Where a drone's leg meets the skid that it lands on, a tee joins the two tubes. Datum: the crossing of their axes, which are square to each other.

Needs:
- Skid: 25 mm tube, passes straight through.
- Leg: 22 mm tube, ends 15 mm from the datum.
- One M4 x 40 bolt through each tube, square to both axes: 19 mm along the skid and 40 mm up the leg. Grip 33 mm.
- The tee goes onto the tubes from their ends.
- Landing at 2 g: about 320 N along the leg and 85 N across it.
- Stones, mud, chemical mist, daily rinsing.
- 8,000 a year.

Glass-filled nylon shrugs off mud and most farm chemicals, and moulding makes the tee whole, with three slides for its bores.

Slides need draft, so the bores can't fit tightly all along. Each starts 0.8 mm over its tube and narrows by 0.5° a side. The skid's bore is cored from both ends and is tightest in the middle, with 0.3 mm of play. The leg's bore has closed to about 0.1 mm where the leg ends. Bolts fix both tubes.

As the leg's end touches nothing, its bolt carries the landing. On each side about 5 mm of plastic bears on it: 320 N over 41 mm² is 8 MPa, which the nylon takes easily.

The sleeve is 56 mm long and the leg's socket reaches 54 mm from the datum, so the leg is held over 39 mm against the 85 N across it. Bosses that taper to 10.4 mm across give the bolts flat seats 33 mm apart.

The part in CadQuery (millimetres):

```python
"""Skid tee. Origin at the datum; the skid runs along z, and up the leg is -x."""

import math
import cadquery as cq

LEG_D = 22
SKID_D = 25
TEE_WALL = 3.5
TEE_LENGTH = 56
TEE_BRANCH = 54
TEE_BOLT = 40
GEAR_PAD = 33


def tan(a):
    return math.tan(math.radians(a))


def rod(d, length, draft, start, direction):
    """A round solid from start, d across there, that narrows by its draft along its direction."""
    return cq.Workplane(
        obj=cq.Solid.makeCone(
            d / 2, d / 2 - length * tan(draft), length, cq.Vector(*start), cq.Vector(*direction)
        )
    )


TEE_BOLT_ALONG = 19
TEE_PLAY = 0.8
run_d = SKID_D
play = TEE_PLAY
bolts = [(0, TEE_BOLT_ALONG), (-TEE_BOLT, 0)]

piece = cq.Workplane("XY").circle(run_d / 2 + TEE_WALL).extrude(TEE_LENGTH / 2, both=True)
branch = cq.Workplane("YZ").circle((LEG_D + 2 * TEE_WALL - 1) / 2).extrude(-TEE_BRANCH)
piece = piece.union(branch)

for x, z in bolts:
    for s in (-1, 1):
        piece = piece.union(rod(11, 6, 3, (x, s * (GEAR_PAD / 2 - 6), z), (0, s, 0)))
piece = piece.cut(
    cq.Workplane("XZ").pushPoints(bolts).circle(4.3 / 2).extrude(GEAR_PAD / 2, both=True)
)

for s in (-1, 1):
    piece = piece.cut(rod(run_d + play, TEE_LENGTH / 2, 0.5, (0, 0, s * TEE_LENGTH / 2), (0, 0, -s)))
piece = piece.cut(rod(LEG_D + play, TEE_BRANCH - 2, 0.5, (-TEE_BRANCH, 0, 0), (1, 0, 0)))

result = piece
```
